Two identical rings seal the ball of a 3/4 in water valve, one on each side, so we buy or make 400,000 a year. The ball is 31 mm in diameter. Each ring sits in a brass pocket, 26 mm in diameter, whose floor is 14 mm from the ball's centre once the valve is screwed together. The shallower pocket is 3 mm deep and opens into a 32.5 mm chamber. The waterway behind is 19 mm.

The ring must press on the ball without line pressure, and keep doing so through 5,000 quarter turns. With the valve shut at 41.4 bar, the ball leans on one ring with about 1.4 kN. Water reaches 80 °C. Keep friction low: a hand turns this.

Low friction and hot water point to PTFE, turned from tube. The ring is 26 mm across with a 19 mm bore, to suit pocket and waterway.

A conical face meets the ball 42 degrees off the pipe's axis, on a 20.7 mm circle outside the bore. If it beds in over the whole cone, 148 mm², measured square to the pipe, carry the 1.4 kN at about 9.5 MPa. The ring is 3.8 mm thick, and the cone is placed so that ring and ball overlap by 0.1 mm when assembled. That is the first seal.

PTFE creeps, so the squeeze needs some spring behind it. The back stands on a heel outside 23 mm and is dished by 0.2 mm towards the bore, which lets the lip flex. Only the rear 1 mm of the outside fits the pocket. Ahead of it the ring is 0.2 mm smaller in radius, so it has room to swell.

CAD program (CadQuery, mm):

```python
"""Seat, standing on the pocket's floor at z = 0, with the ball's centre above it at z = 14."""

from math import cos, radians, sin, tan
import cadquery as cq

BORE = 19
BALL_D = 31
SEAT_D, SEAT_BACK, SEAT_T, SEAT_CHAMFER = 26, 14, 3.8, 0.5
SEAT_HEEL_D, SEAT_DISH = 23, 0.2  # the back is dished inside its heel, so the lip springs
SEAT_LAND, SEAT_WAIST = 1, 0.2  # ahead of its land the seat has room to swell in the pocket
SEAT_ANGLE = 42  # from the pipe's axis to where the ball meets the conical face
SEAT_SQUEEZE = 0.1  # with the valve screwed together, each free seat is so much longer than its room


def seat_face():
    """Where the seat's conical face ends: its height at the bore, and its diameter at the front."""
    angle = radians(SEAT_ANGLE)
    lip = SEAT_BACK + SEAT_SQUEEZE - (BALL_D - BORE * sin(angle)) / 2 / cos(angle)
    return lip, BORE + 2 * (SEAT_T - lip) / tan(angle)


lip, mouth = seat_face()
land, waist = SEAT_D / 2, SEAT_D / 2 - SEAT_WAIST
seat = (
    cq.Workplane("XZ")
    .polyline([
        (BORE / 2, SEAT_DISH), (SEAT_HEEL_D / 2, 0), (land - SEAT_CHAMFER, 0), (land, SEAT_CHAMFER), (land, SEAT_LAND),
        (waist, SEAT_LAND + SEAT_WAIST), (waist, SEAT_T), (mouth / 2, SEAT_T), (BORE / 2, lip),
    ])
    .close()
    .revolve(360, (0, 0, 0), (0, 1, 0))
)

result = seat
```
